The hoist's motor and gearbox sit at opposite ends of the rope drum. Inside the drum this shaft bridges the gap between a rubber coupling on the motor's side and a sleeve on the gearbox's input shaft.

Stations along the drum, from the casing's middle:
- coupling hub from -48 to -12 mm, splined bore module 1.25, 20 teeth; it needs a stop at -12 mm;
- sleeve from 92 mm onward, splined bore module 1, 17 teeth; it needs a stop at 92 mm;
- the input shaft's end in the sleeve at 127.5 mm.

A set screw holds each of them, at -28 and 112 mm. There is no other bearing or support.

It runs at 1380 rpm in either direction. Lifting takes 2190 / 72.7 / 0.94 = 32 N m; the motor's starting peak is 2.4 x 31 = 75 N m. Dry and enclosed. Make it for 2000 hoists a year.

This is a plain torque shaft, so I turn it from C45 bar and cut a spline at each end. It is 174 mm long and ends 2.5 mm short of the gearbox's shaft.

The sleeve's small spline decides the strength. Between its teeth and the stop at 92 mm the shaft has a 14.2 mm neck, where the hob runs out. At the starting peak it sees 16 x 75 N m / (pi x 14.2³ mm³) = 133 MPa in torsion, and 57 MPa in lifting. C45 bears that without hardening. A 1 mm fillet eases the step from the thick middle to the 20 mm stop.

The teeth there are 22 mm long, and their pressure at the peak is 8.8 kN / (17 x 22 x 1.8 mm) = 13 MPa. On the coupling's side 24 mm of larger teeth have an easier task. A 26 mm step stops the hub.

Both splines reach under their set screws, which press on the teeth and keep hub and sleeve from creeping. Between the ends the shaft is 30 mm thick.

The model, in CadQuery:

```python
"""Intermediate shaft."""

from math import acos, cos, degrees, pi, radians, sin, sqrt, tan
import cadquery as cq

SHAFT_FILLET = 1
HUB_SPLINE = (1.25, 20)
SLEEVE_SPLINE = (1, 17)
TYRE_SPAN = (-92, -48)
HUB_L = 36
SLEEVE_SPAN = (92, 160)
PRESSURE_ANGLE = 20
BACKLASH = 0.03
EDGE = 0.5


def polar(r, angle):
    return r * cos(radians(angle)), r * sin(radians(angle))


def spline(size, start, end):
    """Involute teeth, the first on +x."""
    module, teeth = size
    pressure = radians(PRESSURE_ANGLE)
    pitch_r = module * teeth / 2
    base, tip = pitch_r * cos(pressure), pitch_r + module
    root = pitch_r - 1.25 * module  # fine teeth have sharp roots
    thickness = pi * pitch_r / teeth - BACKLASH

    def half_angle(r):
        roll = acos(min(base / r, 1))
        return degrees(thickness / (2 * pitch_r) + tan(pressure) - pressure - tan(roll) + roll)

    radii = [root + share * (tip - root) for share in (0, 0.2, 0.45, 0.7, 1)]
    profile = cq.Workplane("XY", origin=(0, 0, start)).moveTo(*polar(root, -half_angle(root)))
    for k in range(teeth):
        centre = k * 360 / teeth
        rising = [polar(r, centre - half_angle(r)) for r in radii]
        falling = [polar(r, centre + half_angle(r)) for r in reversed(radii)]
        profile = (
            profile.spline(rising[1:], includeCurrent=True)
            .lineTo(*falling[0])
            .spline(falling[1:], includeCurrent=True)
            .lineTo(*polar(root, centre + 360 / teeth - half_angle(root)))
        )
    return profile.close().extrude(end - start)


def neck(size):
    """The diameter that lets the hob run out of a spline."""
    return size[0] * (size[1] - 2.5) - 0.3


hub_start = TYRE_SPAN[1]
hub_end = hub_start + HUB_L
sleeve_start = SLEEVE_SPAN[0]
shaft_start, shaft_end = hub_start - 1, sleeve_start + 33
hub_r, sleeve_r = neck(HUB_SPLINE) / 2, neck(SLEEVE_SPLINE) / 2
seat_r, shoulder = 20 / 2, sleeve_start - 10
bulge = SHAFT_FILLET * (1 - sqrt(0.5))

# Half section of the stepped shaft, with chamfered ends
shaft = (
    cq.Workplane("XZ")
    .moveTo(0, shaft_start)
    .lineTo(hub_r - EDGE, shaft_start)
    .lineTo(hub_r, shaft_start + EDGE)
    .lineTo(hub_r, hub_end)
    .lineTo(26 / 2, hub_end)
    .lineTo(26 / 2, hub_end + 6)
    .lineTo(30 / 2, hub_end + 6)
    .lineTo(30 / 2, shoulder)
    .lineTo(seat_r + SHAFT_FILLET, shoulder)
    .threePointArc((seat_r + bulge, shoulder + bulge), (seat_r, shoulder + SHAFT_FILLET))
    .lineTo(seat_r, sleeve_start)
    .lineTo(sleeve_r, sleeve_start)
    .lineTo(sleeve_r, shaft_end - EDGE)
    .lineTo(sleeve_r - EDGE, shaft_end)
    .lineTo(0, shaft_end)
    .close()
    .revolve(360, (0, 0, 0), (0, 1, 0))
)

result = (
    shaft
    .union(spline(HUB_SPLINE, hub_start, hub_end - 12))
    .union(spline(SLEEVE_SPLINE, sleeve_start + 10, sleeve_start + 32))
)
```
